Each time a mopping robot backs into its dock, this part must find the robot's filling port and pump water in. Datum: port axis, measured outward from the bay's wall.

- Wall: hollow curve of 182 mm radius, 2.8 mm thick, with an 8.06 mm hole. A hose of 4 mm bore comes from behind.
- Robot's skin stops 8 mm from the wall, tilted 6.7°.
- Its port: a funnel from 10.3 mm down to a 6 mm hole, then a soft valve face with a 3 mm bore, 16.2 mm from the wall. The boss round the funnel is 13.6 mm wide.
- The boss stands in a pocket 54 mm wide, 16 mm high and 9 mm deep, centred 3 mm below the axis.
- Sideways error on arrival: up to 2.5 mm.
- Height on arrival: the robot's wheels sink into dips in the dock as it stops, so its port comes down about 7 mm over the last 7 mm of travel.
- Low water pressure; light knocks many times a day.
- Yearly need: 400,000.

The robot arrives up to 2.5 mm off, so the part guides first and seals second. Two blunt ears, 49 mm across in all, enter the 54 mm pocket by about 3 mm and would stop a nudged robot at 2.5 mm. They stand astride the funnel's boss. The nozzle's tip reaches 4.3 mm further out than they do, so the funnel centres it before the ears enter. Once home, the nozzle has only about 0.4 mm of play in the 6 mm hole, so it takes the side knocks itself and the ears are a backstop. A push of 20 N, 11 mm from its root, bends it to about 4 MPa, which ABS bears.

In height a fixed nozzle can't follow a port that sinks as the robot stops. The tip gets there 7 mm before the robot stops, when the port is still about 7 mm too high, and the funnel forgives only (10.3 - 4.8) / 2 = 2.7 mm. On the dips of the brief the tip strikes the boss's lower rim. So the designer of the dock's base and ramp is asked to lengthen the wheel dips by 8 mm toward the ramp's foot, with floors that run level for the last 8 mm of travel. The robot then has sunk 8 - 7 = 1 mm before the tip reaches its port, and comes straight on to the nozzle, which is drawn for that; its mould waits until the dips are settled. The robot's designer is asked for the other half: the wheel drives must then hold it back, against the nozzle while it fills and against its charging contacts and dust seal for as long as it is docked, as the dips do now. The two contacts push with 4 N; at their rated torque the drives hold 2 x 0.2 N m / 0.035 m = 11 N, which leaves 7 N for the seals and the valve face. Whether that is enough must be tried on a dock with such dips.

The tip is 4.8 mm wide and 17 mm from the wall. It presses 0.8 mm into the soft valve face and covers the 3 mm bore. The nozzle tapers, so it enters the 6 mm hole despite the tilt.

Behind, an 8 mm spigot fits the wall's hole and a tapered tail takes the hose. The plate that carries the ears is held 2.2 mm off the wall, because the curve comes forward 2 mm at its ends.

It is moulded in ABS and glued in place. The ears are cored from the front, and their walls come to about 2 mm. The plate is 2 mm thick too: its front face lies at 4.2 mm, and the ears run down to it. With its face at 6.4 mm it would be 4.2 mm thick round the ears, in bands 4 to 5 mm wide, which would show sink marks and cool slowly. A push of 20 N on an ear's end, 9.5 mm from the plate's middle, bends the thin plate to about 20 x 9.5 / (15 x 2² / 6) = 19 MPa, which ABS bears.

The model, in CadQuery:

```python
"""Refill nozzle."""

import cadquery as cq

DRAFT = 0.6


def panel(centres, width, height, r):
    """Rounded rectangles about their centres."""
    return cq.Sketch().push(centres).rect(width, height).reset().vertices().fillet(r)


def turned(*profile):
    """A profile of (radius, z) corners, revolved about an upright axis."""
    return cq.Workplane("XZ").polyline(profile).close().revolve(360, (0, 0, 0), (0, 1, 0))


# as thin as the ears' walls, against sink marks
nozzle = (
    cq.Workplane("XY", origin=(0, 0, 2.2))
    .placeSketch(panel([(0, 0)], 54, 15, 2))
    .extrude(2, taper=DRAFT)
)

ears = [(x, -0.5) for x in (-17, 17)]  # they enter the pocket in the robot's rear panel
nozzle = nozzle.union(
    cq.Workplane("XY", origin=(0, 0, 4))
    .placeSketch(panel(ears, 15, 9, 2))
    .extrude(12.7 - 4, taper=2)
)
nozzle = nozzle.cut(
    cq.Workplane("XY", origin=(0, 0, 12.7))
    .placeSketch(panel(ears, 11.2, 5.2, 0.8))
    .extrude(4.2 - 12.7, taper=1)
)

nozzle = nozzle.union(
    turned((0, 17), (2.4, 17), (2.7, 14.5), (3.7, 10), (4.1, 3), (5.2, 3), (5.2, 0), (4, 0), (4, -3), (2.6, -3), (2.2, -14), (0, -14))
)
nozzle = nozzle.cut(turned((0, 17), (1.4, 17), (1.2, 0), (1, -14), (0, -14)))

result = nozzle
```
